This cover closes the top of a pallet fork's base around its gear train. It carries no working load.

Datum: middle of the base; z from the mounting plane.
- Side walls: inner faces at y ±113. M5 × 25 screws come through the 20 mm walls at x ±110, 300, 520 and 690, z 113.
- End blocks begin at x ±748.
- Sleeves on the gear pins meet both walls under the cover, at x 0, ±132, ±264, ±396 and ±528. They are 36 mm across and reach up to z 105.
- Gears and sprockets rise through the cover: x up to ±608, y from −6 to 69. A spanner must reach nuts on their −y side from above.
- Two optical switches look up from below at y −93: in one tine at x 200 and 335, in the other at x −200 and −335. The same cover serves both tines.
- M10 fixings: x 663 and 717 at y −28; x −663 and −717 at y 28.
- A sliding stop passes at z 128, y ±73 to ±91.

Quantity: 240 yearly.

With no load to carry, folded 2.5 mm DC01 sheet is enough. The top lies at z 125, 3 mm under the passing stop. Two flanges, 19.5 mm high, fold down against the walls and stiffen the long edges. They end 0.5 mm above the sleeves. They carry clinch nuts, so the wall screws can be tightened from outside. The nut holes are drilled after folding, which keeps bend scatter out of their height.

The sheet is 1495 mm long and ends 0.5 mm short of each end block. Its main opening is 1224 × 146 mm. That leaves about 4 mm beyond the outer sprockets and beyond the gears at y 69. The opening is symmetrical, so the −y side is free for the spanner.

Each of the four switch positions has its own 40 × 12 mm slot, so one deck fits both tines. A 14 mm strip of sheet is left between slot and main opening. Four 11 mm holes take the M10 fixings.

The part in CadQuery (millimetres):

```python
"""Deck. Its top lies on z = 0, which is 125 above the mounting plane."""

import cadquery as cq

LENGTH = 1700
LOWER_STROKE = 1200
CLEAR = {5: 5.5, 6: 6.6, 8: 9, 10: 11, 12: 13.5}  # clearance holes


def both(*values):
    """The values on both sides of the middle."""
    return sorted({s * v for v in values for s in (-1, 1)})


PLATE_Y = 113
DECK_Z, DECK_T, DECK_FLANGE, DECK_SCREW_Z = 125, 2.5, 19.5, 113
CLINCH_SHANK = (6.4, 0.9)
DECK_SLOT_L, DECK_SLOT_W = 1224, 146
DECK_SCREW_X = both(110, 300, 520, 690)
DECK_BOLT_X, DECK_BOLT_Y = (663, 717), -28  # two fixing bolts near each end
END_BLOCK_X = 758
END_BLOCK_T = 20
DECK_L = 2 * END_BLOCK_X - END_BLOCK_T - 1
SWITCH_OUT = 20
END_TRIP, SLOW_TRIP = 15, 150  # of the lower slide before its buffers meet either stop: end switches, slow-down switches
LIMIT_SWITCH_X = [LOWER_STROKE - LENGTH / 2 - trip for trip in (END_TRIP, SLOW_TRIP)]  # one of a pair toward each end; it trips when both have lost the slide
SIGHT_SLOT = (40, 12)


def diagonal(points):
    """Points of the near side, and the same turned half round."""
    return [(s * x, s * y) for s in (1, -1) for x, y in points]


def channel(length, width, high, t, r):
    """A bent channel along x, open downward, with the outside of its web on z = 0."""
    base = cq.Workplane("XY", origin=(0, 0, -high))
    inside = (
        base.box(length, width - 2 * t, high - t, centered=(True, True, False))
        .edges("|X and >Z")
        .fillet(r)
    )
    return (
        base.box(length, width, high, centered=(True, True, False))
        .edges("|X and >Z")
        .fillet(r + t)
        .cut(inside)
    )


DECK_NUTS = [(x, DECK_SCREW_Z - DECK_Z) for x in DECK_SCREW_X]
DECK_BOLTS = diagonal([(x, DECK_BOLT_Y) for x in DECK_BOLT_X])

slot = (
    cq.Workplane("XY")
    .rect(DECK_SLOT_L, DECK_SLOT_W)
    .extrude(-DECK_T)
    .edges("|Z")
    .fillet(12)
)
sight_slots = (
    cq.Workplane("XY")
    .pushPoints([(x, SWITCH_OUT - PLATE_Y) for x in both(*LIMIT_SWITCH_X)])
    .slot2D(*SIGHT_SLOT)
    .extrude(-DECK_T)
)
bolt_holes = (
    cq.Workplane("XY")
    .pushPoints(DECK_BOLTS)
    .circle(CLEAR[10] / 2)
    .extrude(-DECK_T)
)
# through both flanges
nut_holes = (
    cq.Workplane("XZ")
    .pushPoints(DECK_NUTS)
    .circle(CLINCH_SHANK[0] / 2)
    .extrude(PLATE_Y, both=True)
)

result = (
    channel(DECK_L, 2 * PLATE_Y, DECK_FLANGE, DECK_T, DECK_T)
    .cut(slot)
    .cut(sight_slots)
    .cut(bolt_holes)
    .cut(nut_holes)
)
```
